A servo motor turns the innermost drive shaft of a robot's forearm through one pair of spur gears. This is the gear on the shaft.

- Mating pinion: module 2, 32 teeth, 20° pressure angle, 19 mm wide, 72 mm from the shaft's axis.
- Shaft: 20 mm, with a 6 × 6 × 18 mm parallel key.
- Along the shaft, from the rear face of the pinion's teeth: a spacer ring ends at 0 mm, and the inner ring of a 20 × 42 × 12 bearing begins at 23 mm.
- That bearing's housing, 58 mm across, also begins at 23 mm and turns at another speed.
- Torque: up to 29 N m, in both directions, at about 2,600 rpm.
- Runs in grease; play must stay small and constant.
- 2,000 a year.

A centre distance of 72 mm at module 2 makes 72 teeth in all, so the wheel has 40. The teeth are as wide as the pinion's 19 mm.

At the pitch radius of 40 mm, 29 N m is 725 N. Over 19 mm of module 2 tooth that is roughly 50 MPa at the root, so bending is easy. Wear and steady play decide the material instead: 16MnCr5, hobbed, case-hardened, and ground on flanks and bore.

The wheel has to fill 23 mm between spacer and bearing. The last 4 mm is a collar only 29 mm across. It bears on the bearing's inner ring and keeps the toothed rim 4 mm clear of the housing that turns beside it.

The bore is 0.03 mm under 20 for a press fit, so the wheel can't rock on its shaft. By friction this fit holds roughly 150 N m, five times the torque. The key has 0.04 mm of side play in its broached keyway, and takes over only if the fit ever slips.

The model, in CadQuery:

```python
"""J6 wheel."""

import math
import cadquery as cq

KEY = (6, 6, 3.5)  # DIN 6885, for the 20 mm shaft: width, height, depth in the shaft
PRESS = 0.03
SLIP = 0.04
BACKLASH = 0.12

module, teeth = 2, 40
shaft = 20
rim_d, rim_length = 84, 19
hub_d, hub_length = 29, 4
lead = 0.5


def polar(radius, angle):
    return radius * math.cos(math.radians(angle)), radius * math.sin(math.radians(angle))


def half_tooth(module, teeth, radius, backlash=BACKLASH):
    """Half the angle that an involute tooth takes up at a radius."""
    pitch_r, pressure = module * teeth / 2, math.radians(20)
    here = math.acos(min(1, pitch_r * math.cos(pressure) / radius))
    return math.degrees((math.pi * module / 2 - backlash) / (2 * pitch_r) + math.tan(pressure) - pressure - math.tan(here) + here)


def tooth_gap(module, teeth, length):
    """The first gap of a spur gear that has a tooth on +x."""
    pitch_r = module * teeth / 2
    root, tip = pitch_r - 1.25 * module, pitch_r + 1.05 * module
    foot = max(root, pitch_r * math.cos(math.radians(20)))
    flank = [(r, half_tooth(module, teeth, r)) for r in (foot, (foot + tip) / 2, tip)]
    step = 360 / teeth
    near, far = [polar(r, a) for r, a in flank], [polar(r, step - a) for r, a in flank]
    return (
        cq.Workplane("XY")
        .moveTo(*near[0])
        .threePointArc(near[1], near[2])
        .lineTo(*polar(tip + module, step / 2))
        .lineTo(*far[2])
        .threePointArc(far[1], far[0])
        .lineTo(*polar(root, step - flank[0][1]))
        .lineTo(*polar(root, flank[0][1]))
        .close()
        .extrude(length)
    )


# The blank, with its bore and chamfers
rim_r, hub_r, bore_r = rim_d / 2, hub_d / 2, (shaft - PRESS) / 2
length = rim_length + hub_length
blank = (
    cq.Workplane("XZ")
    .polyline([
        (rim_r - lead, 0),
        (rim_r, lead),
        (rim_r, rim_length - lead),
        (rim_r - lead, rim_length),
        (hub_r, rim_length),
        (hub_r, length - lead),
        (hub_r - lead, length),
        (bore_r + lead, length),
        (bore_r, length - lead),
        (bore_r, lead),
        (bore_r + lead, 0),
    ])
    .close()
    .revolve(360, (0, 0), (0, 1))
)

# The teeth
gap = tooth_gap(module, teeth, rim_length).val()
gaps = cq.Workplane("XY").newObject(
    [gap.rotate(cq.Vector(0, 0, 0), cq.Vector(0, 0, 1), 360 / teeth * k) for k in range(teeth)]
)

# The keyway in the hub
key_width, key_height, key_depth = KEY
keyway_top = shaft / 2 - key_depth + key_height + 0.3
keyway = (
    cq.Workplane("XY")
    .center(keyway_top / 2, 0)
    .rect(keyway_top, key_width + SLIP)
    .extrude(length)
)

result = blank.cut(gaps).cut(keyway)
```
